A tubular air valve stands between two frame towers and must stay still while its spool is pushed and pulled. This piece holds it. The datum is where the valve's axis crosses the line of the tower bores.
- Valve: 6.7 mm tube with a collar 5 mm above the datum and a key that begins 4.1 mm below it. The key is 1.2 mm wide and reaches 3.95 mm from the axis. The valve is pushed in and then turned 60°; it must not turn back by itself.
- Towers: 3.3 mm bores, with faces 5.2 mm to either side.
- One tower also offers an ST2.2 × 9.5 screw, parallel to the bores and 7.6 mm from them, square to the valve's axis. Round the screw the tower's face is 5.1 mm from the datum, with 1.8 mm of wall under the head.
- The same piece serves the left and right of the car.
- 100,000 a year.

The holder is a sleeve 9 mm long that fits between the valve's collar and its key. A keyway 1.6 mm wide lets the key through; after the 60° turn the key locks behind the sleeve's end.

Friction keeps the valve from turning back. The middle 4 mm of the bore is 6.6 mm across, 0.1 mm tighter than the tube, and both ends are relieved so that it starts easily. The sleeve's wall there is 1.8 mm of ABS, which gives a little and takes a tapping screw.

Two 3 mm pins enter the tower bores and carry the sleeve. Alone they would let it tilt, so a lug takes the screw 7.6 mm away. The screw's pilot hole runs right through the lug's 10.2 mm width. It can be entered from either side, and one moulding serves left and right. A slide forms that hole.

The part in build123d (millimetres):

```python
"""Valve holder. z along the valve, the pins on x."""

from math import atan2, cos, radians, tan
from build123d import *

DRAFT = 0.6
TIGHT_FIT = 0.1
PILOT_D = 1.7
VALVE_D = 6.7
SLEEVE_D = 10.2
SLEEVE_TOP = 5
SLEEVE_FOOT = -4
SLEEVE_PIN_D = 3
SLEEVE_LUG = 7.6
KEY_R, KEY_W = 3.95, 1.2  # bayonet of the valve body in its holder


def outline(points, z=0, inset=0):
    """The sketch through corners (x, y) or (x, y, radius) at height z, set in by inset."""
    corners = [Vector(p[0], p[1], z) for p in points]
    hand = 1 if sum(a.cross(b).Z for a, b in zip(corners, corners[1:] + corners[:1])) > 0 else -1
    bends = []
    for k, point in enumerate(points):
        come, go = (corners[k] - corners[k - 1]).normalized(), (corners[(k + 1) % len(points)] - corners[k]).normalized()
        turn = atan2(come.cross(go).Z, come.dot(go))
        corner = corners[k] + Vector(0, 0, hand).cross(come + go) * (inset / (1 + come.dot(go)))
        radius = max(point[2] - inset * (1 if turn * hand > 0 else -1), 0.2) if len(point) > 2 else 0
        run = radius * tan(abs(turn) / 2)
        crown = corner + (go - come).normalized() * (radius / cos(turn / 2) - radius) if radius else corner
        bends.append((corner - come * run, crown, corner + go * run, radius))
    edges = []
    for (start, crown, end, radius), following in zip(bends, bends[1:] + bends[:1]):
        edges += [Edge.make_three_point_arc(start, crown, end)] if radius else []
        edges.append(Edge.make_line(end, following[0]))
    return Face(Wire(edges))


def rectangle(x0, y0, x1, y1, radius=0):
    return [(x, y, radius) if radius else (x, y) for x, y in ((x0, y0), (x1, y0), (x1, y1), (x0, y1))]


def taper(length, draft=DRAFT):
    return abs(length) * tan(radians(draft))


def pad(points, z0, z1, inset=0, draft=DRAFT, edge=0, mode=Mode.ADD):
    """A prism that narrows from z0 to z1; edge rounds its far rim."""
    solid = Solid.make_loft([outline(points, z, inset + taper(z - z0, draft)).outer_wire() for z in (z0, z1)], ruled=True)
    if edge:
        solid = solid.fillet(edge, solid.edges().group_by(Axis.Z)[-1 if z1 > z0 else 0])
    if mode != Mode.PRIVATE:
        add(solid, mode=mode)
    return solid


def pocket(points, z0, z1, **how):
    pad(points, z0, z1, mode=Mode.SUBTRACT, **how)


def turned(profile, at=(0, 0, 0), way=(0, 0, 1), mode=Mode.ADD):
    """A body of revolution from its half section (radius, length)."""
    with BuildPart(mode=Mode.PRIVATE) as body:
        revolve(Plane.XZ * outline(profile), Axis.Z)
    solid = Plane(at, z_dir=way).location * body.part.solid()
    if mode != Mode.PRIVATE:
        add(solid, mode=mode)
    return solid


def boss(at, d, z0, z1, draft=DRAFT, lead=0, mode=Mode.ADD):
    """A round boss, d across at z0, that narrows to z1; lead chamfers its end."""
    tip, back = d / 2 - taper(z1 - z0, draft), lead if z1 > z0 else -lead
    end = [(tip, z1 - back), (tip - lead, z1)] if lead else [(tip, z1)]
    return turned([(0, z0), (d / 2, z0), *end, (0, z1)], (at[0], at[1], 0), mode=mode)


def hole(at, d, z0, z1, draft=0, lead=0):
    """A cored hole, d across at its mouth z0; lead chamfers the mouth."""
    mouth = [(d / 2 + lead, z0), (d / 2, z0 + (lead if z1 > z0 else -lead))] if lead else [(d / 2, z0)]
    turned([(0, z0), *mouth, (d / 2 - taper(z1 - z0, draft), z1), (0, z1)], (at[0], at[1], 0), mode=Mode.SUBTRACT)


def rod(at, way, d, start, end, mode=Mode.ADD):
    return turned([(0, start), (d / 2, start), (d / 2, end), (0, end)], at, way, mode)


X = (1, 0, 0)

r = SLEEVE_D / 2
with BuildPart() as holder:
    for end in (SLEEVE_TOP, SLEEVE_FOOT):
        boss((0, 0), SLEEVE_D, 0, end)
    pad(rectangle(-r, 0.5, r, SLEEVE_LUG + 2.7, 0.5), -2.3, 2.3, draft=0)
    turned([(0, -r - 4), (1.2, -r - 4), (SLEEVE_PIN_D / 2, -r - 3.7), (SLEEVE_PIN_D / 2, r + 3.7), (1.2, r + 4), (0, r + 4)], way=X)
    hole((0, 0), VALVE_D - TIGHT_FIT, SLEEVE_TOP, -5)
    for end, band, lead in ((SLEEVE_TOP, 2, 0.3), (SLEEVE_FOOT, -2, 0)):
        hole((0, 0), VALVE_D + 0.05, end, band, 1, lead=lead)
        pocket(rectangle(-KEY_W / 2 - 0.2, 3, KEY_W / 2 + 0.2, KEY_R + 0.2), end, 0)
    rod((0, SLEEVE_LUG, 0), X, PILOT_D, -r, r, Mode.SUBTRACT)

result = holder.part
```
